Each side of a robot's wrist needs a plate that holds one end of the yaw axle to the forearm, which makes 80 a year. From the yaw axis at mid-wrist, with y along the axle and z toward the elbow, the forearm offers a flat at y 17 between z 9 and 17, with M3 threads at x ±14.5, z 13; the axle is a loose-ended 4 mm pin that stops at y 20 and must not creep out, in a 4 × 10 × 4 mm bearing that starts at y 16.6. Tendons pull the hand toward the elbow with up to 175 N on each plate while the wrist turns 25° either way.

The pull lies in the plane of the plate, so a flat 5 mm piece is enough: 40 mm wide across the two screws, tapering to 26 mm below the axle. In PLA the bearing's seat sees 175/(10 × 3.6) = 4.9 MPa, and the two M3 screws bear on 3 mm of plate with 175/(2 × 3 × 3) = 9.7 MPa.

The seat is 10.2 mm across, because a print holds no press fit and the ring is bonded with epoxy. It is a blind pocket. A 1 mm ledge stops the outer ring, and a small relief behind it keeps the inner ring free. The last 1.1 mm of plate closes the end, so the pin can't work its way out.

I print it with the outer face on the bed and the seat upward, which leaves the pocket open and clean. The edges of the outer face are chamfered by 0.5 mm.

The model, in FreeCAD:

```python
"""Wrist plate."""

import FreeCAD as App
import Part
from FreeCAD import Vector

Y = Vector(0, 1, 0)
BOTH = (1, -1)
BOND = 0.1  # epoxy between a bearing's ring and its seat, each side: a print holds no press fit
YAW_BEARING = (4, 10, 4)
HEADS = {"ISO4762": {3: (5.5, 3, 2.5), 4: (7, 4, 3), 5: (8.5, 5, 4), 6: (10, 6, 5)}}  # across, high, drive
CLEARANCE = {3: 3.4, 4: 4.5, 5: 5.5, 6: 6.6}

PLATE_Y = (17, 22)
PLATE_SCREWS = [(3, 8, Vector(s * 14.5, PLATE_Y[0] + 3, 13), -Y, 5) for s in BOTH]  # from the yaw axis
BLOCK_Y = 16.6


def prism(span, outline):
    """An outline of (x, z) extruded along y; a third number rounds a corner."""
    points = [Vector(x, span[0], z) for x, z, radius in outline]
    solid = Part.Face(Part.makePolygon(points + points[:1])).extrude(Y * (span[1] - span[0]))
    for x, z, radius in outline:
        middle = Vector(x, sum(span) / 2, z)
        corner = [e for e in solid.Edges if e.CenterOfMass.distanceToPoint(middle) < 0.001]
        solid = solid.makeFillet(radius, corner)
    return solid


def turned(profile):
    """A profile of (radius, place) revolved about the y axis."""
    points = [Vector(radius, place, 0) for radius, place in profile]
    return Part.Face(Part.makePolygon(points + points[:1])).revolve(Vector(0, 0, 0), Y, 360)


def screw_hole(d, length, at, way, sunk):
    """Counterbore and clearance hole."""
    head = HEADS["ISO4762"][d][0] / 2 + 0.35
    well = Part.makeCylinder(head, sunk, at, -way)
    return well.fuse(Part.makeCylinder(CLEARANCE[d] / 2, length, at, way))


plate = prism(PLATE_Y, [(-20, 16.8, 2), (20, 16.8, 2), (20, 6, 4), (13, -7, 5), (-13, -7, 5), (-20, 6, 4)])
plate = plate.makeChamfer(0.5, [e for e in plate.Edges if e.CenterOfMass.y > PLATE_Y[1] - 0.001])

r, y = YAW_BEARING[1] / 2 + BOND, PLATE_Y[0]
floor = BLOCK_Y + YAW_BEARING[2]
plate = plate.cut(turned([(0, y), (r + 0.3, y), (r, y + 0.3), (r, floor), (r - 1, floor), (r - 1, floor + 0.3), (0, floor + 0.3)]))
for screw in PLATE_SCREWS:
    plate = plate.cut(screw_hole(*screw))

result = plate.removeSplitter()
Part.show(result)
```
